Background: a brittle piezo stack is held in compression by an adjustable screw behind it. The stack must not be bent or twisted.

Measured outward along the axis from the flat back of the stack's hardened steel pad:
- 0.3 to 3.2 mm: an M6 × 0.5 thread in the aluminium frame.
- 3.2 to 5.2 mm: a lock nut, turned by a box spanner while a key through the spanner holds the screw.
- 5.5 mm: the inside of a dust plug.

The steady force is 200 N, and with full drive and a knock about 480 N. The setting must be fine enough to move the pad by a few micrometres. Dry laboratory air. Two go into each stage, 400 a year.

A flat end could touch at its rim, 2.7 mm off the axis, and bend the stack with 200 × 2.7 = 540 N mm. So the tip is a crown of 50 mm radius. At 200 N its contact spot is 0.8 mm across, and even with dry friction of 0.5 only about 24 N mm of twist passes. At 480 N the contact pressure is about 770 MPa, which calls for hardened steel: 420, tempered tough, with the crown polished.

Crown and thread are turned in one chucking, so that they share an axis. The length of 5.2 mm ends flush with the nut and leaves 0.3 mm under the plug. A broached socket for a 2.5 mm key, 2 mm deep, fits inside the thread. Its pilot hole still leaves about 2 mm of solid metal behind the crown. One degree of turn is 1.4 µm.

The part in FreeCAD (millimetres):

```python
"""Preload screw. Its crown touches the flat pad on the screw's own axis, in a spot 0.8 across at 200 N; at 480 N the
pressure is 770 MPa. So it neither bends the stack nor twists it: even dry, only 24 N mm go through at 200 N."""

import math
import FreeCAD as App
import Part
from FreeCAD import Vector

LEAD_IN = 0.3                             # chamfer where two pieces are slid together
M6_FINE = (6, 0.5)
DRILL_POINT = 118
PRELOAD_L, CROWN_R = 5.2, 50              # screwed in until the spring in front of the stack has given 50 um: it presses back with 200 N
KEY_AF, KEY_DEPTH, KEY_PILOT = 2.5, 2, 2.3            # takes an ISO 2936 hexagon key of 2.5


def point_length(d):
    return d / 2 / math.tan(math.radians(DRILL_POINT / 2))


def section(*points):
    """Half of a round piece's section, as (radius, z)."""
    return Part.makePolygon([Vector(x, 0, z) for x, z in points])


def revolved(wire):
    return Part.Face(wire).revolve(Vector(0, 0, 0), Vector(0, 0, 1), 360)


CROWN_EDGE = M6_FINE[0] / 2 - LEAD_IN
CROWN_SAG = CROWN_R - math.sqrt(CROWN_R ** 2 - CROWN_EDGE ** 2)

r = M6_FINE[0] / 2
half_angle = math.asin(CROWN_EDGE / CROWN_R) / 2
crown = Part.Arc(
    Vector(0, 0, 0),
    Vector(CROWN_R * math.sin(half_angle), 0, CROWN_R * (1 - math.cos(half_angle))),
    Vector(CROWN_EDGE, 0, CROWN_SAG),
).toShape()
outline = section((CROWN_EDGE, CROWN_SAG), (r, CROWN_SAG + LEAD_IN), (r, PRELOAD_L - LEAD_IN), (CROWN_EDGE, PRELOAD_L), (0, PRELOAD_L), (0, 0))
screw = revolved(Part.Wire([crown] + outline.Edges))

pilot = revolved(section(
    (0, 0),
    (KEY_AF / 2, 0),
    (KEY_AF / 2, -KEY_PILOT),
    (0, -KEY_PILOT - point_length(KEY_AF)),
    (0, 0),
))
screw = screw.cut(pilot.translated(Vector(0, 0, PRELOAD_L)))

key_r = KEY_AF / 2 / math.cos(math.radians(30))
corners = [Vector(key_r * math.cos(math.radians(60 * i)), key_r * math.sin(math.radians(60 * i)), PRELOAD_L) for i in range(6)]
key = Part.Face(Part.makePolygon(corners + corners[:1])).extrude(Vector(0, 0, -KEY_DEPTH))
screw = screw.cut(key).removeSplitter()

result = screw
Part.show(result)
```
